It joins a vacuum nozzle to a motor shaft, so that an operator can push the nozzle in and pull it out by hand. Distances run forward from the shaft's shoulder; angles run anticlockwise from the shaft's flat, seen from the nozzle.
- Shaft nose: 7.98 mm across, 8.3 mm long. A 7 mm waist from 1.8 to 5 mm has a flat 3 mm from the axis. Three M3 x 4 set screws.
- Nozzle: shank 6.98 mm, its end at 9.3 mm and its 10 mm shoulder at 17 mm. A lug 1.28 mm wide and 1.8 mm long, at 244 degrees, fixes its angle.
- Three 2.5 mm steel balls lock in the shank's groove, centred at 11.7 mm and 4.25 mm from the axis. A rubber ring, 8.5 mm bore and 3 mm cord, presses them in. They must not fall out when the nozzle is away.
- Air seal: a silicone O-ring, 3.5 mm bore and 1.2 mm cord, lies in the socket between the shaft's end and the shank's, from 8.3 to 9.3 mm, held by a 4.2 mm lip on the shaft. It keeps the vacuum from the ball and screw holes.
- 0.46 N m at a stall, 50 N rearward in a crash.
- 3,000 a year.

Centring comes first: the bore for the shaft, 8 mm, and the socket for the nozzle, 7 mm, are turned in one chucking with the outside. Brass C360 cuts cleanly, and steel shanks slide well in it.

The holder is 17 mm long, so it fills the space between the shaft's shoulder and the nozzle's. A crash passes straight through its end faces. The step between the bores is at 8.4 mm, 0.1 mm clear of the shaft's end, so that it never seats there by mistake. The holder's length also sets the air seal: it leaves the O-ring 1 mm between the shaft's end and the shank's, which squeezes the 1.2 mm cord by 17%.

An outside of 14 mm leaves 3 mm of thread for the set screws, at 3.4 mm, in the middle of the waist. One bears on the flat and sets the angle.

The ball holes are 2.6 mm and stop at the socket's wall. The drill's point breaks through and leaves a lip, which holds a ball about 0.8 mm into the empty socket. The ring lies over them in a groove 3.4 mm wide with a 10 mm floor. A notch 1.3 mm wide and 2.2 mm deep takes the lug with 0.02 mm of play.

The part in build123d (millimetres):

```python
"""Holder. Z runs forward, and the shaft's shoulder is at z = 18.2; the shaft's flat is at 270 degrees."""

import math
from build123d import *

UP = (Align.CENTER, Align.CENTER, Align.MIN)
DOWN = (Align.CENTER, Align.CENTER, Align.MAX)
LEAD_IN = 0.3
NOSE_Z = 18.2
SHAFT_FRONT_Z = 26.5
NOSE_D = 8
FLAT_ANGLE = 270
HOLDER_D, HOLDER_REAR_Z, HOLDER_FRONT_Z = 14, NOSE_Z, 35.2
HOLDER_STEP_Z = SHAFT_FRONT_Z + 0.1  # the holder seats on the shaft's shoulder, not on this step
SET_THREAD = 3
SET_Z = 21.6
SET_ANGLES = (30, 150, FLAT_ANGLE)
RING_BORE = 10
RING_GROOVE_W = 3.4
RING_Z = 29.9
SOCKET_D = 7
BALL_HOLE_D = 2.6
BALL_SEAT_R = 3.45
BALL_ANGLES = (90, 210, 330)
KEY_NOTCH_W, KEY_NOTCH_H, KEY_ANGLE = 1.3, 2.2, 154


def polar(r, angle):
    return r * math.cos(math.radians(angle)), r * math.sin(math.radians(angle))


def spoke(z, angle):
    """A plane through the axis at height z, looking outward at that angle."""
    return Plane((0, 0, z), x_dir=(0, 0, 1), z_dir=(*polar(1, angle), 0))


def half_section(*points):
    """A closed (radius, z) profile to revolve about z."""
    with BuildSketch(Plane.XZ) as section:
        Polygon(*points, align=None)
    return section.sketch


def tube_section(bore, outside, z0, z1, edge=0):
    with BuildSketch(Plane.XZ) as section:
        with Locations(((bore + outside) / 4, (z0 + z1) / 2)):
            Rectangle((outside - bore) / 2, z1 - z0)
        if edge:
            chamfer(section.vertices(), edge)
    return section.sketch


def point_length(d, angle=118):
    """The length of a drill's point."""
    return d / 2 / math.tan(math.radians(angle / 2))


with BuildPart() as holder:
    revolve(half_section((NOSE_D / 2, HOLDER_REAR_Z), (HOLDER_D / 2, HOLDER_REAR_Z), (HOLDER_D / 2, HOLDER_FRONT_Z), (SOCKET_D / 2, HOLDER_FRONT_Z),
                         (SOCKET_D / 2, HOLDER_STEP_Z), (NOSE_D / 2, HOLDER_STEP_Z)), Axis.Z)
    ends = holder.edges().group_by(Axis.Z)
    chamfer(ends[0] + ends[-1], LEAD_IN)
    revolve(tube_section(RING_BORE, HOLDER_D, RING_Z - RING_GROOVE_W / 2, RING_Z + RING_GROOVE_W / 2), Axis.Z, mode=Mode.SUBTRACT)
    for angle in SET_ANGLES:
        with Locations(spoke(SET_Z, angle)):
            Cylinder(SET_THREAD / 2, HOLDER_D, align=UP, mode=Mode.SUBTRACT)
    for angle in BALL_ANGLES:  # the drill's point leaves a lip that keeps the ball in
        with Locations(spoke(RING_Z, angle).offset(BALL_SEAT_R)):
            Cylinder(BALL_HOLE_D / 2, HOLDER_D, align=UP, mode=Mode.SUBTRACT)
            Cone(0, BALL_HOLE_D / 2, point_length(BALL_HOLE_D), align=DOWN, mode=Mode.SUBTRACT)
    with Locations(Pos(Z=HOLDER_FRONT_Z) * Rot(Z=KEY_ANGLE)):
        Box(HOLDER_D, KEY_NOTCH_W, KEY_NOTCH_H, align=(Align.MIN, Align.CENTER, Align.MAX), mode=Mode.SUBTRACT)

result = holder.part
```
